- Closes the end of a tray-lifting station, but lets trays out to the line.
- Datum: the end face of the station's posts, at mid-width; heights from the floor.
- Trays 400 mm wide and 28 mm high with cakes leave level, undersides at 750 mm.
- Two tray stops reach 37 mm out from the datum.
- Ties to the next unit run out on both sides, inner faces 320 mm from the middle.
- Four lugs with M5 threads end 37.8 mm out, 310 mm to each side, at heights of 240 and 1,000 mm.
- End rails lie flush with the datum, at heights of 78 to 118 mm and 1,120 to 1,160 mm. Belt pulleys turn 52 mm behind it, just above the lower rail.
- 8 mm motor leads rise from the floor 290 mm to each side, and pass behind the top edge, along the posts' face.
- Taken off only with tools; wiped daily.
- 20 a year.

This is a cover, so I make it from 1.2 mm sheet in 304 and get stiffness from folds. It is 636 mm wide, 2 mm clear of the ties on each side, and 997.6 mm high, from 122.4 to 1,120 mm, without the strip at its foot.

Both sides fold back 39 mm to the posts. That puts the inside of the face at 37.8 mm, flat on the lugs and just clear of the tray stops. The top lip is only 27 mm deep, which leaves a 12 mm gap for the leads.

The outfeed's arms stand 16 mm in front of the face, so the guard comes off upward, and a fixed lip at the bottom would catch on the lugs. With nothing there, a hand would fit up through the 37.8 mm between the face and the lower rail, and reach the belt pulleys. So a separate strip closes the foot. It is pushed in from the front once the guard hangs, and lies flat on the face, held by four M5 screws in weld nuts behind it. It folds back under the face at a height of 120 mm, and ends 2.2 mm short of the rail's face and 2 mm above its top. Notches clear the tray stops by 2 mm on each side and the leads by 3 mm; rubber edging keeps the sheet from chafing the leads. No gap is over 5 mm, so no finger gets in. Crumbs can settle on the strip, and it comes off for cleaning, but the station must not run without it.

The slot is 430 x 50 mm, from 742 to 792 mm. A tray has 15 mm on each side, 8 below and 14 above the cakes. A hand still fits through, so the slot needs a safeguard of its own. The model below still lacks this safeguard.

The blank is laser-cut with its slot and holes, then folded three times. The strip is cut from the same sheet and folded once; the model shows it joined to the guard, but it stays a separate piece. Holes of 6.6 mm for the M5 screws take up the error of the welded lugs.

CAD program (CadQuery, mm):

```python
"""Exit guard. Closes the station's end but for the trays' slot; y is up, and cables pass the short upper lip.
The origin lies on the outer face at mid-width, 39 out from the posts and 620 above the floor; z points back to the posts.
The strip at its foot is a piece of its own, screwed on once the guard hangs; the two are drawn as one solid."""

import math
import cadquery as cq

SIDES = (-1, 1)  # either way from the middle
PASS = {4: 4.5, 5: 5.5, 6: 6.6, 8: 9, 10: 11, 12: 13.5}  # ISO 273 clearance holes


def square(a, b):
    return [(i * a / 2, j * b / 2) for i in SIDES for j in SIDES]


SMALL = 40
PLATE = 10
SKIN = 1.2
LOW_Y = 335
LOW_CROSS = 2 * LOW_Y - SMALL
DECK_Y = 215
PAN_Z = 510
PAN_H = 230
OUT_TOP = PAN_Z + PAN_H + 10
EXIT_W, EXIT_Z, EXIT_H, EXIT_D, EXIT_LIP, EXIT_SLOT = 636, 120, 1000, 39, 27, (OUT_TOP - 8, OUT_TOP + 42)
EXIT_SCREWS = square(LOW_CROSS - PLATE, EXIT_H - 240)
FOOT_D, FOOT_H, FOOT_Y, FOOT_SCREWS = 38, 20, 2 * SKIN - EXIT_H / 2, (-225, -75, 75, 225)  # the strip closes the gap to the lower rail
FOOT_NOTCHES = ((120, 9, 2 * SKIN), (290, 14, 29))  # for tray stops and leads: place from the middle, width, front end
NUT_D = 7  # for M5 weld nuts behind the face, which leave it flat for the strip


def flange(turn, reach, length, height, t):
    """Folds an edge up from a sheet on z = 0. Its outside lies at reach in the direction turn."""
    x, z = reach - 2 * t, 2 * t  # centre of the bend
    k = math.sqrt(0.5)
    return (
        cq.Workplane("XZ")
        .moveTo(x, 0)
        .threePointArc((x + 2 * t * k, z - 2 * t * k), (reach, z))
        .lineTo(reach, height)
        .lineTo(reach - t, height)
        .lineTo(reach - t, z)
        .threePointArc((x + t * k, z - t * k), (x, t))
        .close()
        .extrude(length / 2, both=True)
        .rotate((0, 0, 0), (0, 0, 1), turn)
    )


foot_points = [(x, FOOT_Y + FOOT_H / 2) for x in FOOT_SCREWS]

strip = (
    cq.Workplane("XY")
    .pushPoints([(0, FOOT_Y + FOOT_H / 2)])
    .rect(EXIT_W - 4 * SKIN, FOOT_H)
    .pushPoints(foot_points)
    .circle(PASS[5] / 2)
    .extrude(SKIN)
    .union(flange(-90, EXIT_H / 2, EXIT_W - 4 * SKIN, FOOT_D, SKIN))
)
for s in SIDES:
    for x, width, front in FOOT_NOTCHES:
        strip = strip.cut(
            cq.Workplane("XY", origin=(s * x, -EXIT_H / 2, front))
            .box(width, 2 * SKIN, FOOT_D - front, centered=(True, False, False))
        )

middle = EXIT_Z + EXIT_H / 2
slot = (
    cq.Workplane("XY", origin=(0, sum(EXIT_SLOT) / 2 - middle, 0))
    .rect(2 * DECK_Y, EXIT_SLOT[1] - EXIT_SLOT[0])
    .extrude(SKIN)
    .edges("|Z")
    .fillet(6)
)
part = (
    cq.Workplane("XY")
    .rect(EXIT_W - 4 * SKIN, EXIT_H - 4 * SKIN)
    .pushPoints(EXIT_SCREWS)
    .circle(PASS[6] / 2)
    .pushPoints(foot_points)
    .circle(NUT_D / 2)
    .extrude(SKIN)
    .cut(slot)
)
for turn in (0, 180):
    part = part.union(flange(turn, EXIT_W / 2, EXIT_H - 4 * SKIN, EXIT_D, SKIN))
part = part.union(flange(90, EXIT_H / 2, EXIT_W - 4 * SKIN, EXIT_LIP, SKIN))  # none below: it would catch on the lugs
part = part.union(strip.translate((0, 0, -SKIN)))  # flat on the face, as one solid

result = part
```
